Design the upright that carries a robot's whole upper body and leads its cables. The datum is the centre of its foot, on a flat turning flange.

Heights of the neighbours:
- brackets to the flange, left and right: bolts at 20 mm;
- side brackets: 115 mm;
- board tray, front: 188 and 286 mm;
- back cover posts, rear: 168 and 274 mm;
- neck plates, left and right: 305 and 327 mm;
- shoulder beam, front: 316 and 338 mm.

A cable bundle up to 18 mm across rises from a 22.5 mm bore, whose axis lies 4 mm behind the datum. It leaves at the front at 151 mm through a bushing for a 22 mm hole; thin leads leave at the rear at 293 mm through one for 14 mm. An earth lug needs an M4 screw.

The shoulder drives twist the top fore and aft with 36 N m, while a visitor pushes with 80 N at 399 mm. Yearly need: two.

Cables inside and flat neighbours on all four sides call for square tube. To clear the offset bore, the inside must be at least 2 × (11.25 + 4) = 30.5 mm wide. A 40 x 40 mm tube with 4 mm walls gives 32 mm, and its walls are thick enough to tap M4. It is 6063-T6, sawn to 347 mm and drilled in a jig.

The large brackets are held by M5 bolts right through, 13 mm either side of the centre. There they run close to the side walls, which bear the preload, and leave 21 mm between them for the cables. Neck and beam bolts cross at heights 11 mm apart, so they miss each other.

The moment at the foot is 36 + 80 × 0.399 = 68 N m, or 68,000 / 6,300 = 11 MPa in the plain section. At the 22 mm cable hole it is about 14 MPa, far below yield.

CAD program (build123d, mm):

```python
"""Spine. The solid's origin is the centre of its foot, and its front faces -y; the places below are measured from the turning flange's axis, at floor height."""

from collections import namedtuple
from build123d import *

NECK_Y = -4
CLEAR = {2.5: 2.9, 3: 3.4, 4: 4.5, 5: 5.5, 6: 6.6, 8: 9}  # ISO 273, medium
PITCH = {2.5: 0.45, 3: 0.5, 4: 0.7, 5: 0.8, 6: 1, 8: 1.25}
RIVET_HOLE = 3.1
BRACKET_T = 3  # side brackets, neck plates and board tray
BEAM_T = 10
SPINE, SPINE_WALL, SPINE_TOP, SPINE_BOLT = 40, 4, 1131, 13  # bolts close to the walls, which bear their preload
TRAY_Z = (962, 1078)
LOOM_HOLE_Z = 935
CAMERA_HOLE_Z = 1077
SPINE_LUG_AT = (-10, 1020)
BUSHINGS = {"Loom": (22, 19), "Camera lead": (14, 11)}  # hole, bore
FLANK_FOOT_Z = 888
ROTOR_Z = (772, 784)


def spot(point, way):
    """The place of a screw's seat or a hole's mouth: z points out of the work."""
    return Plane(Vector(point), z_dir=Vector(way)).location


def drill(d, depth, places, above=0.0):
    """Cuts a hole below each place, in the part that is being built."""
    add([p * Solid.make_cylinder(d / 2, depth + above, Plane.XY.offset(-depth)) for p in places], mode=Mode.SUBTRACT)


Screws = namedtuple("Screws", "kind d length places")
BUTTON = "Button screw"
CAP = "Cap screw"
STANDOFF = "Standoff"
RIVET = "Rivet"
STUD = 4  # the threaded end of a standoff


def on_x(x, points, way=1):
    return [spot((x, u, v), (way, 0, 0)) for u, v in points]


def on_y(y, points, way=1):
    return [spot((u, y, v), (0, way, 0)) for u, v in points]


def clear(*sets, at=Location()):
    """Clearance holes, in the piece that stands at that place."""
    for s in sets:
        drill(RIVET_HOLE if s.kind == RIVET else CLEAR[s.d], STUD if s.kind == STANDOFF else s.length + 0.5, [at.inverse() * p for p in s.places], above=0.8)


def tap(*sets, at=Location(), beyond=0):
    """Tapped holes, three pitches deeper than the screws reach."""
    for s in sets:
        reach = STUD if s.kind == STANDOFF else s.length
        drill(s.d, reach + round(3 * PITCH[s.d] + 0.3, 1) + beyond, [at.inverse() * p for p in s.places], above=0.8)


SPINE_FRONT, SPINE_BACK, SPINE_AT = NECK_Y - SPINE / 2, NECK_Y + SPINE / 2, Pos(0, NECK_Y, ROTOR_Z[1])
BEAM_FRONT = SPINE_FRONT - BEAM_T
BEAM_BOLTS = Screws(CAP, 5, 60, on_y(BEAM_FRONT, [(x, z) for x in (-SPINE_BOLT, SPINE_BOLT) for z in (1100, 1122)], -1))
SPINE_ANGLE, ACROSS_SPINE = (30, 4), [NECK_Y - SPINE_BOLT, NECK_Y + SPINE_BOLT]
SPINE_FOOT_BOLTS = Screws(CAP, 5, 55, on_x(SPINE / 2 + SPINE_ANGLE[1], [(y, ROTOR_Z[1] + 20) for y in ACROSS_SPINE]))
FLANK_BOLTS = Screws(CAP, 5, 55, on_x(SPINE / 2 + BRACKET_T, [(y, FLANK_FOOT_Z + 11) for y in ACROSS_SPINE]))
NECK_BOLTS = Screws(CAP, 5, 55, on_x(SPINE / 2 + BRACKET_T, [(y, z) for y in ACROSS_SPINE for z in (1089, 1111)]))
TRAY_SCREWS = Screws(BUTTON, 4, 8, on_y(SPINE_FRONT - BRACKET_T, [(0, TRAY_Z[0] + 10), (0, TRAY_Z[1] - 8)], -1))
BACK_STANDOFFS = Screws(STANDOFF, 4, 55, on_y(SPINE_BACK, [(0, 952), (0, 1058)]))
SPINE_HOLES = dict(zip(BUSHINGS, (*on_y(SPINE_FRONT, [(0, LOOM_HOLE_Z)], -1), *on_y(SPINE_BACK, [(0, CAMERA_HOLE_Z)]))))
SPINE_LUG = Plane((SPINE_LUG_AT[0], SPINE_BACK, SPINE_LUG_AT[1]), x_dir=(0, 0, -1), z_dir=(0, 1, 0)).location
SPINE_LUG_SCREW = Screws(BUTTON, 4, 6, [SPINE_LUG * Pos(0, 0, 1)])

with BuildPart() as spine:
    with BuildSketch():
        Rectangle(SPINE, SPINE)
        Rectangle(SPINE - 2 * SPINE_WALL, SPINE - 2 * SPINE_WALL, mode=Mode.SUBTRACT)
    extrude(amount=SPINE_TOP - ROTOR_Z[1])
    clear(SPINE_FOOT_BOLTS, FLANK_BOLTS, NECK_BOLTS, BEAM_BOLTS, at=SPINE_AT)
    tap(TRAY_SCREWS, BACK_STANDOFFS, SPINE_LUG_SCREW, at=SPINE_AT)
    for name, place in SPINE_HOLES.items():
        drill(BUSHINGS[name][0], SPINE_WALL + 1, [SPINE_AT.inverse() * place])

result = spine.part
```
